A lead screw and rail lie in an open channel inside an ice cream machine, where syrup and crumbs fly. They need a cover that stays put while the slider moves under it.

- Datum: the tops of the two end blocks, which are level. The blocks' outer faces are 612 mm apart; each has one M3 thread on the centre line, 8 mm in from its outer face.
- The slider carries a groove 32 mm wide through which the cover must pass. The groove's floor is 2 mm below the datum.
- A plate bolted across the slider passes 7 mm above the datum.
- The motor's mount sits against the outer face of one end block and stands 8.5 mm above the datum.
- The channel lies on its side, so the cover stands on edge. Its mouth is 54 mm wide between the walls, and the slider that runs between them is 50 mm wide.
- It is wiped with wet cloths and food-safe cleaner. Rail and screw are greased with the slider's load in place.
- Yearly need: 1,200.

A flat strip does most of the job; bellows would collect syrup and shorten the travel. It is laser cut from 1.5 mm 304 and passivated, so wet cloths do no harm and no paint can chip into the rail. The laser leaves its edges sharp, and hands wipe along them and pull the strip aside: all edges are broken by 0.3 mm before it is passivated.

It is 611 mm long and 28 mm wide, which leaves 2 mm on each side in the slider's groove. At 612 mm it would be flush with the end blocks and have no gap to the motor's mount, so it ends 0.5 mm short of each block's outer face and fits either way round. The holes are 596 mm apart. Resting on the blocks, it runs 2 mm above the groove's floor and 5.5 mm below the plate. Corners are R2.

It shields but doesn't seal. The slider's sides need their way, so (54 - 28) / 2 = 13 mm of the channel's mouth stays open along each edge. What flies straight at rail and screw is stopped; what comes in aslant can land on them or on the lower wall, only 2 mm from the slider. The channel must therefore be wiped out each time it is greased.

One 3.4 mm hole at each end takes an M3 screw. With the slider run to one end, undoing the screw at the other lets the strip be sprung aside for greasing.

It is thin for its length. Between simple supports 596 mm apart, 1 N at the middle bends it 596³ / (48 x 193,000 x 7.8) = 2.9 mm. A firm wipe will press it onto the slider, which does no harm at standstill.

CAD program (build123d, mm):

```python
"""Traverse cover."""

from build123d import *

CUT = Mode.SUBTRACT
CLEAR = {3: 3.4, 4: 4.5, 5: 5.5, 6: 6.6, 8: 9}
SKIN = 1.5
BLOCK_L = 16
SLIDER_L = 60
COVER_W = 28
END_GAP = 0.5  # short of each block's outer face, to clear the motor's mount
EDGE_BREAK = 0.3  # hands wipe along the edges
BUFFER_L = 10
END_ROOM = BLOCK_L + BUFFER_L + SLIDER_L / 2
TRAVERSE = (-5, 495)
LIFT = (-10, 300)
TRAVERSE_L, LIFT_L = (b - a + 2 * END_ROOM for a, b in (TRAVERSE, LIFT))


def holes(plane, points, d, depth):
    """Holes that go down from the plane."""
    with BuildSketch(plane) as circles:
        with Locations(*points):
            Circle(d / 2)
    extrude(circles.sketch, amount=-depth, mode=CUT)


def cover_holes(length):
    return [(BLOCK_L / 2, 0), (length - BLOCK_L / 2, 0)]


length = TRAVERSE_L

with BuildPart() as cover:
    with BuildSketch():
        with Locations((length / 2, 0)):
            RectangleRounded(length - 2 * END_GAP, COVER_W, 2)
    extrude(amount=SKIN)
    holes(Plane.XY.offset(SKIN), cover_holes(length), CLEAR[3], SKIN)
    bottom, *_, top = cover.faces().sort_by(Axis.Z)
    chamfer(bottom.edges() + top.edges(), EDGE_BREAK)

result = cover.part
```
